- Skin for two rib bays on the underside of a solar flying wing, where a motor's strap comes through.
- Datum: middle rib, and the point below the spar axis. Ribs at -562, 0 and +562 mm. The next sheet is lapped beyond the rib at -562.
- Seats: a 25 mm rebate that starts 271 mm ahead of the spar, and a 25 mm flange that ends 1,536 mm aft.
- Strap legs, 76 × 3 mm, at +482 mm, 103 mm ahead and aft of the spar.
- An 8 mm motor cable passes at +482, 215 mm aft.
- A control arm swings through the skin 1,401 mm aft, up to 18 mm from the middle rib's centre and 18 mm each way along the chord.
- Load: 120 Pa at 2 g. Two on each wing, mirrored; twelve a year.

Over 2 m² of skin, thickness is mass, so the sheet is 0.05 mm PET. The ribs, rebate and flange carry it along every edge. The underside is straight here, so the sheet stays flat and is simply cut by laser. Turned over, the same sheet fits the other wing.

It measures 1,149 × 1,806 mm. That covers both bays, with 25 mm beyond the rib at -562 for the lap.

The openings are only as large as their parts need, with rounded corners so that tears do not start there:
- two slots of 80 × 6 mm for the strap's legs, with about 1.5 to 2 mm around them;
- a 40 mm hole for the cable, which leaves room to guide it by hand;
- a slot of 44 × 50 mm for the control arm. It lies centred on the rib, so it also fits when the sheet is turned over.

The part in CadQuery (millimetres):

```python
"""Outer pylon film."""

import math
import cadquery as cq

CHORD = 2440
AIRFOIL = [(CHORD, 2, 0), (2040, 42, 5000), (965, 221, 3700), (379, 207, 1400), (70, 97, 280), (0, 22, 50),
           (0, -29, 42), (93, -65, 340), (321, -84, 2000), (CHORD, -2, 0)]
BAY = 562  # one rib pitch, one solar strip
MODULE = 2 * BAY  # one elevator, one sheet of film
FILM = 0.05
FILM_LAP = 25
NOSE_END = 450
PYLON_PAST_RIB = 80
SPAR_Y = 690
SPAR_Z = 70
SPAR_D = 203.2
RIB_T = 3
REAR_Y = 2230
SERVO_Y = 2095
ARM_TO = 16.6
STRAP_W = 76
STRAP_T = 3.04
DROP_AT = 215


def sin(degrees):
    return math.sin(math.radians(degrees))


def cos(degrees):
    return math.cos(math.radians(degrees))


def height(y, first, second):
    """z at y on the airfoil's straight between two corners."""
    (y0, z0, _), (y1, z1, _) = AIRFOIL[first], AIRFOIL[second]
    return z0 + (z1 - z0) * (y - y0) / (y1 - y0)


BELLY_SLOPE = math.degrees(math.atan(height(1, -2, -1) - height(0, -2, -1)))
PIVOT_X = RIB_T / 2 + ARM_TO  # from an elevator's middle to the faces of servo arm and horn


def on_belly(y):
    """Distance along the underside from below the spar to the chord station y."""
    return (y - SPAR_Y) * cos(BELLY_SLOPE) + (height(y, -2, -1) - SPAR_Z) * sin(BELLY_SLOPE)


FILM_FROM = NOSE_END - FILM_LAP


def make_lower_film(length=MODULE, slots=(), holes=()):
    """Flat, so that it serves both ways when turned over; a sheet of two bays laps toward -x. Slots: x, y, width, length. Holes: x, y, d."""
    lap = FILM_LAP * (length == MODULE)
    if lap:
        slots = [*slots, (0, on_belly(SERVO_Y), 2 * PIVOT_X + 8, 50)]  # the servo arm's way out
    film = (
        cq.Workplane("XY")
        .box(length + lap, on_belly(REAR_Y) - on_belly(FILM_FROM), FILM, centered=(True, False, True))
        .translate((-lap / 2, on_belly(FILM_FROM), 0))
    )
    for x, y, width, long in slots:
        film = film.cut(cq.Workplane("XY").box(width, long, 1).edges("|Z").fillet(2).translate((x, y, 0)))
    for x, y, d in holes:
        film = film.cut(cq.Workplane("XY").center(x, y).circle(d / 2).extrude(FILM, both=True))
    return film


x = BAY - PYLON_PAST_RIB

legs = [(x, side * (SPAR_D + STRAP_T) / 2, STRAP_W + 4, STRAP_T + 3) for side in (-1, 1)]

result = make_lower_film(slots=legs, holes=[(x, DROP_AT, 40)])
```
